Please draw the upper front shell of a delivery robot's base. Datum: floor midway between the wheels, x forward, z up.

- Below: a skirt's shelf, top z 148. Beside: panels at y ±226. Above: a lid laps over it from x 158 to 172, on foam that needs a face at z 324, falling 1 degree forward.
- Lidar, 72 mm across, at x 168, top z 169, scans forward and sideways at z 158. The shell slides on over it from the front.
- Two cameras look through a window of 207 by 73 by 2 mm, centred at z 241, back face x 251.
- A 10 by 10 mm light guide is bonded above the scan.
- Deck tabs face forward at x 212, with 5.5 mm holes at y ±153, z 296, screwed from behind.
- A bulkhead, front face x 102, has 7 mm holes at y ±125, z 163.

Stay behind x 260. Expect spilt drinks; 2,000 a year.

The shell has to close the front yet leave a slot for the lidar, seat a window and shed drinks. Moulded ABS with a 3 mm wall does all this in one piece; the front thins to about 2 mm at its two ends, where it curves back to the panels.

Everything is arranged to leave the mould along x. The slot's ceiling starts at z 176 and opens forward by 1 degree; its back wall stands at x 122. A 10 mm guide under that ceiling still leaves about 9 mm above the scan. The back wall is notched 74 mm wide up to z 174, so the cover passes over the 72 mm lidar.

The window lies in a recess with its floor at x 251. The opening behind it is 198 by 64 mm, which leaves a bonding ledge of 4.5 mm all round.

Two bosses, cored 3.5 mm, take 4.2 mm tapping screws through the deck tabs. Low down no screw can be reached, so two tapered pegs enter the bulkhead's 7 mm holes, and their 9.5 mm shoulders stop 0.5 mm short of it. The top runs back to x 158 as the face for the foam.

CAD program (CadQuery, mm):

```python
"""Front cover."""

import math
import cadquery as cq


def frame(u0, u1, v0, v1, *radius):
    """Corners of a rectangle, anticlockwise."""
    return [(u0, v0, *radius), (u1, v0, *radius), (u1, v1, *radius), (u0, v1, *radius)]


WALL, SEAM = 3, 0.5  # moulded shells, and the gap between two of them
CORNER_R = WALL / 2
ROOT_R = WALL / 4
RIM_Y = 226
PANEL_RIM = [(-203, 22, 50), (182, 22, 50), (219, 300, 250), (-35, 1120, 75), (-243, 1172, 28), (-88, 368, 110), (-217, 262, 90), (-212, 130, 400)]
BASE_TOP, FALL = 327, math.tan(math.radians(1))  # the top falls 1 degree toward the front
BASE_CROWN = [(-243, 22, 25), (246, 22, 22), (258, 190, 400), (252, BASE_TOP - 252 * FALL, 50), (-170, BASE_TOP + 170 * FALL, 90), (-248, 265, 70), (-253, 150, 400)]  # on the centre line
BASE_EDGE = [*PANEL_RIM[:2], (214, 266, 250), (210, BASE_TOP - 210 * FALL, 10), (-138, BASE_TOP + 138 * FALL, 25), *PANEL_RIM[6:]]  # at the side panels
BASE_STATIONS, FULL_FRONT, FULL_REAR = (0, 60, 115, 160, 197, 228), 5, 3  # sections along y; how square the front and rear are from above
BASE_Y = RIM_Y - SEAM
GROOVE_X, GROOVE_LOW, GROOVE_HIGH = 122, 148, 176  # the lidar's groove: its back, and its floor and ceiling there
TOP_SEAM_X = 158
EYE_X = 251
EYE = frame(-104, 104, 204, 278, 14)
SHEET = 2
DECK_FRONT = 212
BULKHEAD_X = 100
PROP_Y, PROP_Z = 125, 163  # two pegs of the front cover bear on the bulkhead
TAB_Y, TAB_Z = 153, 296  # screws in the deck's tabs
LIDAR_D = 72
X, Z = cq.Vector(1, 0, 0), cq.Vector(0, 0, 1)
SIDES = (1, -1)  # left, right


def side(y):
    return cq.Workplane("XZ", origin=(0, y, 0))


def across(x):
    return cq.Workplane("YZ", origin=(x, 0, 0))


def outline(sketch, corners, inset=0.0):
    """A polygon with round corners (u, v, radius), given anticlockwise and moved inward by inset."""
    spots, turns = [cq.Vector(*c[:2]) for c in corners], []
    for k, spot in enumerate(spots):
        a, b = (spot - spots[k - 1]).normalized(), (spots[(k + 1) % len(spots)] - spot).normalized()
        turn = math.atan2(a.cross(b).z, a.dot(b))
        left = Z.cross(a + b).normalized()
        spot = spot + left * (inset / math.cos(turn / 2))
        if len(corners[k]) < 3 or abs(turn) < 1e-9:
            turns.append([spot])
            continue
        r = max(corners[k][2] - math.copysign(1, turn) * inset, 0.5)
        run = r * abs(math.tan(turn / 2))
        turns.append([spot - a * run, spot + left * math.copysign(r / math.cos(turn / 2) - r, turn), spot + b * run])
    sketch = sketch.moveTo(turns[0][0].x, turns[0][0].y)
    for k, points in enumerate(turns):
        if k > 0:
            sketch = sketch.lineTo(points[0].x, points[0].y)
        if len(points) == 3:
            sketch = sketch.threePointArc(points[1], points[2])
    return sketch.close()


def blend(first, second, share):
    return [tuple(a + (b - a) * share for a, b in zip(p, q)) for p, q in zip(first, second)]


def block(x0, x1, y0, y1, z0, z1):
    return cq.Workplane("XY", origin=(x0, y0, z0)).box(x1 - x0, y1 - y0, z1 - z0, centered=False)


def bosses(places, d, length, draft):
    """Round bosses of diameter d at each place, which widen by their draft along x."""
    far = d / 2 + length * math.tan(math.radians(draft))
    cones = [cq.Solid.makeCone(d / 2, far, length, cq.Vector(*p), X) for p in places]
    return cq.Workplane(obj=cq.Compound.makeCompound(cones))


def inside_corners(body, where):
    """The sharp inside edges of a piece whose middles lie where asked."""
    solid, corners = body.val(), []
    for edge in body.edges().vals():
        middle = edge.positionAt(0.5)
        if not where(middle):
            continue
        normals = [face.normalAt(middle) for face in edge.ancestors(solid, "Face").Faces()]
        first, last = normals[0], normals[-1]
        # beside an inside corner there is material, beside an outside one there is none
        if first.cross(last).Length > 0.5 and solid.isInside(middle + (first - last) * 0.05):
            corners.append(edge)
    return body.newObject(corners)


def round_about(places, near, far):
    """Asks whether a point lies between two distances from the x-parallel axis through one of the places."""
    return lambda p: any(near < (p - cq.Vector(*place)).cross(X).Length < far for place in places)


def at_x(x, points):
    return [(x, y, z) for y, z in points]


TAB_HOLES = [(-TAB_Y, TAB_Z), (TAB_Y, TAB_Z)]
PROPS = [(-PROP_Y, PROP_Z), (PROP_Y, PROP_Z)]


def base_body(wall=0.0):
    sections = []
    for y in sorted({s * y for y in BASE_STATIONS for s in SIDES}):
        front, rear = (blend(BASE_CROWN, BASE_EDGE, abs(y / RIM_Y) ** n) for n in (FULL_FRONT, FULL_REAR))
        sections.append(outline(side(y), [f if f[0] > 0 else r for f, r in zip(front, rear)], wall).val())
    return cq.Workplane(obj=cq.Solid.makeLoft(sections))


def groove(wall=0.0):
    """The lidar's groove, which opens toward the front by one degree on each face."""
    mouth = GROOVE_X + 160
    corners = [(GROOVE_X, GROOVE_LOW), (mouth, GROOVE_LOW - 160 * FALL), (mouth, GROOVE_HIGH + 160 * FALL), (GROOVE_X, GROOVE_HIGH, 1.5)]
    return outline(side(240), corners, -wall).extrude(480)


def eye_recess(wall=0.0):
    sections = [outline(across(x), EYE, inset).val() for x, inset in ((EYE_X - wall, -wall), (EYE_X + 12, -wall - 3))]
    return cq.Workplane(obj=cq.Solid.makeLoft(sections, True))


def front_body(wall=0.0):
    return base_body(wall).cut(groove(wall)).cut(eye_recess(wall))


def make_front_cover():
    room = front_body(WALL)
    cover = (
        front_body()
        .intersect(block(GROOVE_X - WALL - 1, 300, -BASE_Y, BASE_Y, GROOVE_LOW + SEAM, 400))
        .cut(room)
        .cut(block(0, TOP_SEAM_X, -240, 240, 250, 400))
        .cut(outline(across(EYE_X - 6), EYE, 5).extrude(8))
        .cut(block(100, GROOVE_X + 1, -LIDAR_D / 2 - 1, LIDAR_D / 2 + 1, 0, GROOVE_HIGH - 2))  # it passes over the lidar
    )

    # screw bosses behind the base's front wall, which end in the middle of the wall, cored down to it
    places = at_x(DECK_FRONT, TAB_HOLES)
    cover = cover.union(front_body(WALL / 2).intersect(bosses(places, 7.6, 46, 0.75)))
    cover = inside_corners(cover, round_about(places, 3, 5)).fillet(ROOT_R)
    cover = cover.cut(room.intersect(bosses(places, 3.5, 46, -0.6)))

    cover = inside_corners(cover, lambda p: abs(p.x - EYE_X) < 0.001).fillet(ROOT_R)  # the window's seat
    cover = inside_corners(cover, lambda p: p.x > DECK_FRONT and p.z < TAB_Z - 10).fillet(CORNER_R)

    tip, shoulder, back = BULKHEAD_X - 3, BULKHEAD_X + SHEET + SEAM, GROOVE_X - WALL  # pegs
    cover = (
        cover.union(bosses(at_x(shoulder, PROPS), 9.5, back - shoulder + 1, 0.75))
        .union(bosses(at_x(tip, PROPS), 5.6, shoulder - tip, 3))
        .cut(bosses(at_x(tip, PROPS), 3.2, back - tip, -0.6))
    )
    return inside_corners(cover, round_about(at_x(0, PROPS), 4, 6)).fillet(ROOT_R)


result = make_front_cover()
```
